- Job: close the back of a robot's joint motor, carry its rotor and hold its driver board.
- Datum: the rear face of the motor housing, a ring 80 mm outside and 70.04 mm inside, with a 0.4 mm chamfer at the mouth of its bore.
- Rotor: a 12 mm spindle for two 6801 bearings (12 × 21 × 5), side by side. Its shoulder lies 9.7 mm ahead of the datum. The magnet ring round it has a 40 mm bore.
- Windings end 2 mm ahead of the datum.
- Board: underside 4 mm behind the datum, with four 2.2 mm holes at (±15.5, ±14). Two also hold the cap over it.
- Three 1.4 mm motor leads pass at radius 22, at 70, 90 and 110 degrees. Two groups of three 0.5 mm sensor leads pass at radius 21.5, round 242.5 and 297.5 degrees.
- Load: a 72 g magnet ring and its side pull. The gears put no load on the spindle.
- The board's transistors need a path for their heat.
- 210 a year, for indoor use.

The rotor has to run true to the stator, so bearing seat and housing pilot belong on one turned piece. I turn it from 7075 bar, which also leads the transistors' heat into the housing.

The bearings sit in a boss that reaches forward inside the magnet ring. Behind the windings they would lengthen the motor by most of their 10 mm. The boss is 24.4 mm across, which leaves 1.7 mm of wall round the 20.99 mm seat. A lip with a 17 mm bore stops the outer rings, and lets an anvil reach the inner ones while the rotor is pressed in.

A 70.02 mm pilot, 1 mm long, centres the bell with 0.02 mm of play. Its own 0.3 mm chamfer and the housing's 0.4 mm leave 0.3 mm of that length to do so, which is enough, as the screws then hold the bell in place. Four M2.5 screws on a 75 mm circle hold its 1.5 mm rim.

Four 5 mm posts, milled from the back, lift the board 2.5 mm off the plate. That leaves room for a thermal pad. Their M2 threads run on through the plate, for 5 mm of depth. Three 2.8 mm holes and two of 4.8 mm pass the leads.

CAD program (FreeCAD, mm):

```python
"""Medium end bell. +z points backward, and the datum, the housing's rear face, lies at z = 42."""

import math
import FreeCAD as App
import Part
from FreeCAD import Vector

Z = Vector(0, 0, 1)


def polar(radius, angle):
    return radius * math.cos(math.radians(angle)), radius * math.sin(math.radians(angle))


def ring_of(diameter, count, start=0.0):
    return [polar(diameter / 2, start + 360 * k / count) for k in range(count)]


def turned(*points):
    """A round piece, from (radius, z) corners."""
    corners = [Vector(r, 0, z) for r, z in points]
    return Part.Face(Part.makePolygon(corners + corners[:1])).revolve(Vector(0, 0, 0), Z, 360)


def cylinders(d, bottom, top, points):
    return [Part.makeCylinder(d / 2, top - bottom, Vector(x, y, bottom)) for x, y in points]


LEAD_IN = 0.4
SLIP = 0.02
SNUG = 0.01
CLEARANCE = {2: 2.2, 2.2: 2.6, 2.5: 2.7, 2.9: 3.4, 3: 3.4, 4: 4.5, 5: 5.5, 6: 6.6}
BEARINGS = {"6801": (12, 21, 5), "F6901": (12, 24, 6), "6902": (15, 28, 7), "6002": (15, 32, 9), "3806": (30, 42, 10)}

OUTER = 80
STATOR, STACK, WINDING = 70, 10, 5  # frameless motor: outside, stack length, end windings
RING_WIDTH = 9  # ring gear of the last planetary stage
LIP = 2
ROLLER_WIDTH = 8
RING_START = LIP + ROLLER_WIDTH
BOND = 0.04
BELL_STEP, BELL_BACK, BOARD_LIFT = 1, 2.5, 5  # from the bell's inner face to the housing's end, to its own back and to the board
BOARD_POSTS, POST_D = ((-15.5, 14), (15.5, -14), (15.5, 14), (-15.5, -14)), 5  # two for the board's screws, two for the cap's
PHASE_PADS = [polar(22, 90 + 20 * k) for k in (-1, 0, 1)]
SENSOR_PADS = [[polar(21.5, 270 + 27.5 * s + 5 * k) for k in (-1, 0, 1)] for s in (-1, 1)]  # three Hall sensors; their supply and the thermistor

stack_start = RING_START + RING_WIDTH + 1 + WINDING
face = stack_start + STACK + WINDING + 1  # inner face of the end bell
step, back, board = face + BELL_STEP, face + BELL_BACK, face + BOARD_LIFT
web = face - 11.5  # front of the rotor hub's web

_, outer, width = BEARINGS["6801"]
seat, pilot, mouth = (outer - SNUG) / 2, (STATOR + BOND - SLIP) / 2, web + 2.8

bell = turned((seat + LEAD_IN, mouth), (12.2, mouth), (12.2, face), (pilot - 0.3, face), (pilot, face + 0.3), (pilot, step),
              (OUTER / 2, step), (OUTER / 2, back), (8.5, back), (8.5, mouth + 2 * width),
              (seat, mouth + 2 * width), (seat, mouth + LEAD_IN))
bell = bell.multiFuse(cylinders(POST_D, back, board, BOARD_POSTS)).removeSplitter()

# Threads for the M2 screws of the board and the cap
holes = cylinders(2, face - 1, board + 1, BOARD_POSTS)
# Through holes for the bell's M2.5 screws
holes += cylinders(CLEARANCE[2.5], step - 1, back + 1, ring_of((OUTER + STATOR) / 2, 4, 45))
for size, pads in ((2.8, PHASE_PADS), (4.8, [row[1] for row in SENSOR_PADS])):
    holes += cylinders(size, face - 1, back + 1, pads)
bell = bell.cut(holes)

result = bell
Part.show(result)
```
